Something has to keep a servo motor's front bearing from coming out of its seat. The bearing's outer ring, 35 mm across, lies flush with the floor of a round recess 46.6 mm wide and 3.5 mm deep, whose rim is the motor's pilot; nothing may stand out of it. The inner ring, 21.4 mm across, turns at up to 6,000 rpm together with a 15 mm shaft that passes through the middle. Three M2.5 threads open in the recess floor on a 20.4 mm radius, 120 degrees apart, for pan-head screws 2.1 mm high. An outward pull of 68 N on the shaft and 40 N of bearing preload push against the part. It is in sight and gets washed down. Yearly need: 60,000.

108 N shared by three screws is 36 N each, and under 100 N even with the disc prying on its rim, so a sheet part is enough: a disc of DC01, stamped and zinc-plated against the wash water.

It is 0.91 mm thick. With the 2.1 mm screw heads that makes 3.01 mm, which leaves 0.49 mm below the pilot's rim. At 46.2 mm across it drops into the recess with 0.2 mm all round.

The recess floor and the outer ring are flush, so the outer part of the disc can stay flat and lie on both without being bent by its screws. The turning inner ring is at the same level, though, and a flat disc would rub on it. The middle is therefore dished forward by 0.35 mm, starting at a radius of 16 mm, which still leaves over a millimetre of flat on the outer ring. The 16.4 mm hole clears the shaft by 0.7 mm, so the disc covers the bearing's whole seal.

CAD program (CadQuery, mm):

```python
"""Bearing retainer."""

import math
import cadquery as cq

CLEAR = {2: 2.2, 2.5: 2.9, 3: 3.4}
FACE_SCREW_R, FACE_SCREW_ANGLES = 20.4, (90, 210, 330)
RETAINER_D, RETAINER_T, RETAINER_HOLE = 46.2, 0.91, 16.4
DISH_R, DISH_SLOPE, DISH_HIGH = 15, 1, 0.35


def polar(radius, degrees):
    return radius * math.cos(math.radians(degrees)), radius * math.sin(math.radians(degrees))


FACE_SCREWS = [polar(FACE_SCREW_R, angle) for angle in FACE_SCREW_ANGLES]


def half_section(*corners):
    """What a round piece shows on one side of its axis, from (radius, z) corners."""
    return cq.Workplane("XZ").polyline(corners).close()


def retainer_corners(hole, rim):
    """The rear face. The flat rim lies unbent on the recess floor and the outer ring, which are flush; the middle is dished clear of the inner ring."""
    return [(hole, -DISH_HIGH), (DISH_R, -DISH_HIGH), (DISH_R + DISH_SLOPE, 0), (rim, 0)]


def retainer_front(hole, rim):
    """The front face, one thickness before the rear one."""
    shift = RETAINER_T * math.tan(math.atan2(DISH_HIGH, DISH_SLOPE) / 2)
    return [(r + shift * (k in (1, 2)), z - RETAINER_T) for k, (r, z) in enumerate(retainer_corners(hole, rim))]


ends = RETAINER_HOLE / 2, RETAINER_D / 2
retainer = (
    half_section(*retainer_front(*ends), *retainer_corners(*ends)[::-1])
    .revolve(360, (0, 0, 0), (0, 1, 0))
    .copyWorkplane(cq.Workplane("XY"))
    .pushPoints(FACE_SCREWS)
    .hole(CLEAR[2.5])
)

result = retainer
```
